Needed: a guard for the four top corners of a bedside chest with brass handles, where knocks land first.

- The top is 15 mm thick with square corners. Its upper edges are eased to a 1.5 mm radius; the short vertical edge at the corner is sharp.
- The edges have pilots at mid-thickness, 12 and 34.5 mm from the corner along both faces, for 2.5 x 12 mm countersunk screws with 5 mm heads.
- A pull-out board moves just below the top, so nothing may reach under the 15 mm edge.
- Lamps and books stand on the top: cover little of it, and stand less than 3 mm above it.
- There must be no open joint or sharp point at the corner.
- Yearly need: 1,200, identical for all corners.

Three faces meet at the corner, so the cap is a flat web with two flanges bent down. It is 1.5 mm brass C260, which bends well and leaves a 0.5 mm land under each countersunk head. Drawing it in a die would avoid a seam, but 1,200 a year is too few. It is laser-cut, bent twice and welded where the flanges meet. A small round relief at the corner keeps the two bends from tearing into each other. The weld fills the relief too, and is filed round outside and flush inside, where the wood's edge is sharp.

The flanges cover 13.5 mm of the 15 mm edge, so they stay clear of the board below. They reach 44.5 mm along each side, 10 mm past the outer screw. The bends have a 1.5 mm inside radius to match the wood.

The web is hollowed with a 35 mm radius and narrows to 4.5 mm at its tips, leaving most of the top free. After welding, the cap is drilled, countersunk, polished and lacquered.

CAD program (FreeCAD, mm):

```python
"""Corner cap. A hollowed web with two flanges bent down. Origin: the top corner of the wood."""

import math
import FreeCAD as App
import Part
from FreeCAD import Vector

BOARD = 15  # veneered plywood
EASE = 1.5  # radius of the eased edges, and inside the brass that is bent round them
TRIM_D = 2.5
TRIM_CLEAR = 3
BRASS = 1.5
CAP_H = 15
CAP_LEG, CAP_HOLES = 44.5, (12, 34.5)  # the two screws next to the corner stop short of each other
CAP_TIP, CAP_R = 4.5, 35
CAP_SEAM, CAP_MITRE, CAP_RELIEF = 0.1, 0.8, 0.8  # the corner has a round relief and a seam, drawn before welding
MITRE = Vector(1, -1, 0)


def screw_seats(body, points, direction, screw, clearance, depth):
    """Clearance holes with the 90 degree countersink of a DIN 7997 wood screw."""
    tools = []
    for point in points:
        tools.append(Part.makeCylinder(clearance / 2, depth, point, direction))
        tools.append(Part.makeCone(screw, clearance / 2, screw - clearance / 2, point, direction))
    return body.cut(tools)


relief = EASE + CAP_RELIEF
outer = EASE + BRASS
diagonal = math.sqrt(0.5)

# bend
inner_start = Vector(CAP_MITRE, 0, EASE)
inner_end = Vector(CAP_MITRE, -EASE, 0)
outer_start = Vector(CAP_MITRE, -outer, 0)
outer_end = Vector(CAP_MITRE, 0, outer)
profile = Part.Wire([
    Part.Arc(inner_start, Vector(CAP_MITRE, -EASE * diagonal, EASE * diagonal), inner_end).toShape(),
    Part.LineSegment(inner_end, outer_start).toShape(),
    Part.Arc(outer_start, Vector(CAP_MITRE, -outer * diagonal, outer * diagonal), outer_end).toShape(),
    Part.LineSegment(outer_end, inner_start).toShape(),
])
cap = Part.Face(profile).extrude(Vector(CAP_LEG - CAP_MITRE, 0, 0))

sections = []
for turn in (0, 25, 50):  # its first half ends in a mitre
    angle = math.radians(90 + turn)
    radial = Vector(0, math.cos(angle), math.sin(angle))
    near = radial * (EASE / 2)
    far = radial * (EASE / 2 + EASE + BRASS)
    width = Vector(relief + (CAP_MITRE - relief) * turn / 45, 0, 0)
    sections.append(Part.makePolygon([near, near + width, far + width, far, near]))
cap = cap.cut(Part.makeLoft(sections, True, False))
cap.translate(Vector(0, EASE, -EASE))

# flange
flange = Part.makeBox(CAP_LEG - CAP_SEAM, BRASS, CAP_H - BRASS - EASE,
                      Vector(CAP_SEAM, -BRASS, BRASS - CAP_H))
cap = cap.fuse(flange)
cap = screw_seats(cap, [Vector(x, -BRASS, -BOARD / 2) for x in CAP_HOLES], Vector(0, 1, 0),
                  TRIM_D, TRIM_CLEAR, BRASS)
mirrored = cap.mirror(Vector(0, 0, 0), MITRE)

# web
relief_start = Vector(EASE, relief, 0)
relief_end = Vector(relief, EASE, 0)
arc_start = Vector(CAP_TIP + CAP_R, CAP_TIP, 0)
arc_end = Vector(CAP_TIP, CAP_TIP + CAP_R, 0)
arc_middle = CAP_TIP + CAP_R - CAP_R * diagonal
edges = [Part.Arc(relief_start, Vector(relief, relief, 0), relief_end).toShape()]
edges += Part.makePolygon([
    relief_end,
    Vector(CAP_LEG, EASE, 0),
    Vector(CAP_LEG, CAP_TIP, 0),
    arc_start,
]).Edges
edges.append(Part.Arc(arc_start, Vector(arc_middle, arc_middle, 0), arc_end).toShape())
edges += Part.makePolygon([
    arc_end,
    Vector(CAP_TIP, CAP_LEG, 0),
    Vector(EASE, CAP_LEG, 0),
    relief_start,
]).Edges
web = Part.Face(Part.Wire(edges)).extrude(Vector(0, 0, BRASS))

result = web.multiFuse([cap, mirrored]).removeSplitter()
Part.show(result)
```
